Design the rear half of the cover round a robot's pelvis. All positions are in mm from the hip centre, x forward, y left, z up.

- Behind the pelvis stands a frame plate with its rear face at x -92.7 and M3 threads at y ±28, z 84.
- A round drive cap sticks out backward on the x axis, about 129 in diameter where it passes the cover. Its rim starts at x -116.
- Both thighs turn about the y axis, between 85 and 114 from the middle. They are 140 broad with round ends, and fold backward until they point 20 degrees above level.
- A front cover meets this one at x 0.
- The trunk turns just above, from z 127.5, and is 216 wide and 216 deep there.
- The cover only keeps out fingers and dirt, but has to come off for service of the drive.

Quantity: 1,000 a year.

The folded thighs shape this part. At x -100 the upper edge of a thigh pointing 20 degrees up lies at about z 111. The side arches therefore rise toward the back, from z 77 at the middle to z 112 at x -95. Below them only the narrow rear wall between the thighs remains.

The rear wall lies up to 124 mm behind the hip centre, and a 130.3 mm hole lets the drive's cap through with a gap of 0.5 to 0.7 mm all round. At the sides the wall curves forward to about x -110, ahead of the cap's rim. A plain hole would leave a slot up to 6 mm wide there that lets dirt in, so a collar runs from the wall back to x -120 and laps 4 mm over the rim. At the top the form narrows to the trunk's 216 mm and stops just below it, so the trunk turns free.

I mould it in PC-ABS with a 2.5 mm wall. It draws backward off the core, and side slides form the arches. Two deep wells run in to the frame plate, each with a 2 mm floor for an M3 screw. They reach out to y ±33.5, so the slides start at y ±36. Slides from y ±20 would cut off all that lies forward of x -96.3 there, both floors with it, and the screw heads would pass straight through. Both wells lie above the drive's cap, so a long key reaches them straight from behind.

The part in CadQuery (millimetres):

```python
"""Pelvis rear cover."""

import math
import cadquery as cq

X = cq.Vector(1, 0, 0)
BOTH = (1, -1)
FAR = 900  # beyond every piece
WAIST = 127
T13 = 12.7
WALL = 2.5
SEAM = 0.3  # each cover stands this far back from a seam
WELL_FLOOR, WELL_PLAY, WELL_WALL = 2, 1.1, 1.7  # screw wells of the covers
CLEAR = 3.4  # ISO 273
HEAD = 5.5  # ISO 4762


def rod(at, way, d, length, draft=0):
    """A cylinder from a point; with draft, a cone that widens on its way."""
    if draft:
        end = d / 2 + length * math.tan(math.radians(draft))
        return cq.Solid.makeCone(d / 2, end, length, cq.Vector(at), way)
    return cq.Solid.makeCylinder(d / 2, length, cq.Vector(at), way)


def section(z, half, back, front, before, behind, slope):
    """A superellipse across Z, widest at x = 0; both halves lean in from there by slope, the draft."""
    edges = []
    turns = [k * math.pi / 200 for k in range(201)]
    for deep, power in ((front, before), (back, behind)):
        lean = min(slope * abs(deep), 0.6 * half)
        rise = [math.sin(t) ** (2 / power) if 0 < k < 200 else 0 for k, t in enumerate(turns)]
        across = [math.copysign(abs(math.cos(t)) ** (2 / power), math.cos(t)) for t in turns]
        fine = [complex((half - lean * r) * a, deep * r) for a, r in zip(across, rise)]
        run = [0]
        for a, b in zip(fine, fine[1:]):
            run.append(run[-1] + abs(b - a))
        inner = []
        for k in range(1, 12):
            s = run[-1] * k / 12
            i = sum(r <= s for r in run) - 1
            inner.append(fine[i] + (fine[i + 1] - fine[i]) * (s - run[i]) / (run[i + 1] - run[i]))
        points = [cq.Vector(p.imag, -p.real, z) for p in (fine[0], *inner, fine[-1])]
        ways = [cq.Vector(way * deep, lean, 0).normalized() * (run[-1] / 12) for way in BOTH]
        edges.append(cq.Edge.makeSpline(points, tangents=ways, parameters=list(range(13)), scale=False))
    return cq.Wire.assembleEdges(edges)


def even(rows, count=22):
    """Rows at even steps, on curves that pass through the given ones and never overshoot them."""
    pairs = list(zip(rows, rows[1:]))
    steps = [math.hypot(b[0] - a[0], max(abs(v - u) for u, v in zip(a[1:4], b[1:4]))) for a, b in pairs]
    rates = [[(v - u) / h for u, v in zip(a, b)] for (a, b), h in zip(pairs, steps)]
    inner = [[2 * p * q / (p + q) if p * q > 0 else 0 for p, q in zip(a, b)] for a, b in zip(rates, rates[1:])]
    slopes, out = [rates[0], *inner, rates[-1]], []
    for i in range(count):
        s, k = i * sum(steps) / (count - 1), 0
        while k < len(steps) - 1 and s > steps[k]:
            s, k = s - steps[k], k + 1
        t, h = s / steps[k], steps[k]
        weights = ((1 + 2 * t) * (1 - t) ** 2, t * t * (3 - 2 * t), t * (1 - t) ** 2 * h, t * t * (t - 1) * h)
        out.append([sum(w * v for w, v in zip(weights, values)) for values in zip(*pairs[k], slopes[k], slopes[k + 1])])
    return out


def skin(rows, wall=0, draft=1.5):
    """A smooth solid through rows (z, half width, back, front, fullness in front, fullness behind).

    With wall, the room inside it, open at both ends.
    """
    inset = []
    for k, (z, half, back, front, *fullness) in enumerate(rows):
        a, b = rows[max(k - 1, 0)], rows[min(k + 1, len(rows) - 1)]
        side, rear, fore = (wall * math.hypot(1, (b[i] - a[i]) / (b[0] - a[0])) for i in (1, 2, 3))
        inset.append([z, half - side, back + rear, front - fore, *fullness])
    if wall:
        inset[0][0] -= 1
        inset[-1][0] += 1
    laid = even(inset)
    wires = []
    for k, r in enumerate(laid):
        a, b = laid[max(k - 1, 0)], laid[min(k + 1, len(laid) - 1)]
        steep = min(math.hypot(1, (b[1] - a[1]) / (b[0] - a[0])), 4)
        wires.append(section(*r, math.tan(math.radians(draft)) * steep))
    return cq.Workplane(obj=cq.Solid.makeLoft(wires))


CROSS_X = 79
YOKE_X = CROSS_X + 1
PELVIS_WELLS = [cq.Vector(-YOKE_X - T13, y, 84) for y in (-28, 28)]  # feet of the wells
PELVIS_ROWS = ((-72, 74, -112, 104, 2.6, 2.4), (-58, 90, -123, 117, 2.6, 2.4), (-25, 104, -128, 124, 2.5, 2.4), (25, 113, -128, 126, 2.3, 2.4),
               (80, 114, -122, 120, 2.15, 2.3), (WAIST - 0.5, 108, -108, 108, 2, 2))
LOW, HIGH = PELVIS_ROWS[0][0] + 0.1, PELVIS_ROWS[-1][0] - 0.1
HIP_ARCH = ((78, -100), (92, -10, 200), (86, 75, 14), (0, 77, 20), (-95, 112, 8), (-105, -100))  # higher behind, where the thighs fold
ROLL_CAP_RADIUS = 65

# The room between two heights, with draft along the pull
rise = 200 * math.tan(math.radians(0.6))
ends = (
    cq.Workplane("XZ")
    .polyline([(200, LOW - rise), (-200, LOW + rise), (-200, HIGH - rise), (200, HIGH + rise)])
    .close()
    .extrude(FAR, both=True)
)

form = (
    skin(PELVIS_ROWS)
    .intersect(ends)
    .union(cq.Workplane(obj=rod((-120, 0, 0), X, 2 * (ROLL_CAP_RADIUS + WALL), 20, draft=1)))  # collar over the cap's rim
    .cut(cq.Workplane(obj=rod((-100, 0, 0), -X, 2 * ROLL_CAP_RADIUS, FAR, draft=0.5)))
)

arches = cq.Workplane("XZ").polyline([c[:2] for c in HIP_ARCH]).close().extrude(FAR, both=True)
for x, z, *radius in HIP_ARCH:
    if radius:
        arches = arches.edges(cq.selectors.NearestToPointSelector((x, 0, z))).fillet(radius[0])
arches = arches.cut(cq.Workplane("XY").box(2 * FAR, 2 * 36, 2 * FAR))  # clear of the wells

# Screws lie in wells of the cover
room = skin(PELVIS_ROWS, WALL)
bore = HEAD + WELL_PLAY
for foot in PELVIS_WELLS:
    p = foot - X * WELL_FLOOR
    room = room.cut(cq.Workplane(obj=rod(foot, -X, bore + 2 * WELL_WALL, 90, draft=1)), clean=False)
    form = form.cut(cq.Workplane(obj=rod(p, -X, bore, 90, draft=1)), clean=False)
    form = form.cut(cq.Workplane(obj=rod(p, X, CLEAR, WELL_FLOOR + 1)), clean=False)

below = cq.Workplane("XY").box(FAR, 2 * FAR, 2 * FAR, centered=(False, True, True)).translate((-SEAM, 0, 0))

result = form.cut(below, clean=False).cut(room, clean=False).cut(arches, clean=False)
```
